Cover the rear top of an outdoor robot, round the column that carries its cameras. Coordinates start on the ground under the robot's centre, y forward.

- The front cover ends at y = −166.5, and the seam should be 1 mm.
- A column 100 mm square rises at x = 0, y = −233. A housing round it is bonded to this cover, on a foot from x = −76 to 76 and y = −308 to −171.
- A gutter is bonded beneath the front edge.
- The housing is pegged to the column, and two reclosable pads, 20 by 28, hold this cover down from below at about x = ±194, y = −290.
- The tail panel ends at z = 424, and rain must run off outside it.
- The side panels' top edge runs from z = 330 at y = −244 up to 411 at y = −88.
- A lamp strip, 76 by 9, is bonded at the back at z = 442 and needs a way in for its 3 mm cable.
- Yearly need: 200, for use in sun and rain.

I form this cover from 3 mm ABS, since it is a wide, thin shell and 200 a year don't pay for an injection tool. Its sides lean about 10 degrees and its back about 6, so it lifts off the tool upwards. The crowned roof sheds water. Bare ABS turns brittle in the sun, so the cover is painted.

The rear lip comes down to z = 417, 7 mm below the tail's top edge and outside it, so rain runs over the joint. The side edges follow the side panels.

The column's opening is 110 by 115 mm. That leaves 5 mm at each side and 7 to 8 in front and behind, all hidden under the housing. Only 8.5 mm of sheet remains between the opening and the seam. It would be weak alone, but it is bonded to the housing above and the gutter below. A 7 mm hole passes the lamp's cable.

The part in CadQuery (millimetres):

```python
"""Rear deck."""

import math
import cadquery as cq

SKIN = 3
SEAM = 1
DECK = [(280, 262, 384, 402), (350, 250, 379, 391), (420, 238, 374, 381), (490, 226, 369, 374), (560, 214, 364, 369)]  # height, half width, front, back; the back lip leans in for draft
SIDE_BOW = 2475
NOSE_BOW = 1100
TAIL_BOW = 1100
DECK_CORNERS = (45, 14)
ROOF_Y, ROOF_Z, ROOF_CROWN, ROOF_BOWS, CREASE = -70, 500, 1050, (1300, 1800), 8
DECK_SEAM = -167  # the middle of the seam, which runs straight down the sides
EAVES = [(-244, 331), (-96, 408), (-45, 433), (-30, 433), (157, 425), (335, 403), (400, 402)]
LIP = [(214, 320), (198, 410), (110, 417)]
LEAD_HOLE = 7
TAIL_LAMP_Z = 442
MAST_Y = -233
COLUMN_W = 100


def both_ways(half):
    return [*half, *[(-x, z) for x, z in half[::-1]]]


def bow_corner(half, reach, bow, inset):
    """Where a side bow meets an end bow, both drawn in by inset."""
    a, b = SIDE_BOW - half, bow - reach
    d = math.hypot(a, b)
    along = ((SIDE_BOW - inset) ** 2 - (bow - inset) ** 2 + d**2) / (2 * d)
    off = math.sqrt((SIDE_BOW - inset) ** 2 - along**2)
    return (along * a + off * b) / d - a, (off * a - along * b) / d


def plan(z, half, front, back, corners, inset):
    """The body seen from above at one height: four bows with round corners, drawn in by inset."""
    fx, fy = bow_corner(half, front, NOSE_BOW, inset)
    bx, by = bow_corner(half, back, TAIL_BOW, inset)
    wire = (
        cq.Workplane("XY", origin=(0, 0, z))
        .moveTo(fx, fy)
        .threePointArc((0, front - inset), (-fx, fy))
        .threePointArc((inset - half, 0), (-bx, -by))
        .threePointArc((0, inset - back), (bx, -by))
        .threePointArc((half - inset, 0), (fx, fy))
        .close()
        .val()
    )
    for way, radius in zip((1, -1), corners):
        wire = wire.fillet2D(radius - inset, [v for v in wire.Vertices() if v.Y * way > 0])
    return wire


def roof(inset):
    """All that lies under the deck's crown."""
    hub = ROOF_Z - ROOF_CROWN

    def on_bow(way, bow, share):
        turn = way * share * math.asin(520 / bow)
        return ROOF_Y + (bow - inset) * math.sin(turn), ROOF_Z - bow + (bow - inset) * math.cos(turn)

    fore, rear = ROOF_BOWS
    front_end, back_end = on_bow(1, fore, 1), on_bow(-1, rear, 1)
    return (
        cq.Workplane("YZ")
        .moveTo(*front_end)
        .threePointArc(on_bow(1, fore, 0.5), (ROOF_Y, ROOF_Z - inset))
        .threePointArc(on_bow(-1, rear, 0.5), back_end)
        .lineTo(back_end[0], hub + 500)
        .lineTo(front_end[0], hub + 500)
        .close()
        .revolve(60, (0, hub), (1, hub))
        .rotate((0, 0, hub), (0, 1, hub), -30)
    )


def deck(inset=0):
    body = cq.Solid.makeLoft([plan(*row, DECK_CORNERS, inset) for row in DECK])
    return (
        cq.Workplane(obj=body)
        .intersect(roof(inset))
        .edges()
        .filter(lambda e: e.BoundingBox().zmin > 380 and math.hypot(e.Center().x, e.Center().y) > 150)
        .fillet(CREASE - inset)
    )


def from_side(points, x0=-300, x1=300):
    """A prism across the robot, from an outline (y, z)."""
    return cq.Workplane("YZ", origin=(x0, 0, 0)).polyline(points).close().extrude(x1 - x0)


def from_front(points, y0, y1, radius):
    """A prism along the robot, from an outline (x, z)."""
    return cq.Workplane("XZ", origin=(0, y1, 0)).polyline(points).close().extrude(y1 - y0).edges("|Y").fillet(radius)


def tail_hole(body, z, d):
    """A hole through the tail panel, square to its surface."""
    start = (0, -500, z)
    ray = cq.Edge.makeLine(cq.Vector(*start), cq.Vector(0, 0, z)).intersect(body)
    point = cq.Vector(*min((v.toTuple() for v in ray.Vertices()), key=lambda p: p[1]))
    normal = body.facesIntersectedByLine(start, (0, 1, 0))[0].normalAt(point)
    return cq.Workplane(obj=cq.Solid.makeCylinder(d / 2, 16, point - normal * 8, normal))


def above_eaves():
    return from_side([(-420, EAVES[0][1]), *EAVES, (EAVES[-1][0], 600), (-420, 600)])


def mast_opening():
    return (
        cq.Workplane("XY", origin=(0, MAST_Y - 0.5, 450))
        .rect(COLUMN_W + 10, COLUMN_W + 15)
        .extrude(70)
        .edges("|Z")
        .fillet(7)
    )


outer = deck()
behind_seam = cq.Workplane("XY").box(600, 300, 400, centered=(True, False, False)).translate((0, DECK_SEAM - SEAM / 2 - 300, 300))

result = (
    outer.cut(deck(SKIN))
    .intersect(above_eaves())
    .intersect(behind_seam)
    .cut(from_front(both_ways(LIP), -420, -300, 8))
    .cut(mast_opening())
    .cut(tail_hole(outer.val(), TAIL_LAMP_Z, LEAD_HOLE))
)
```
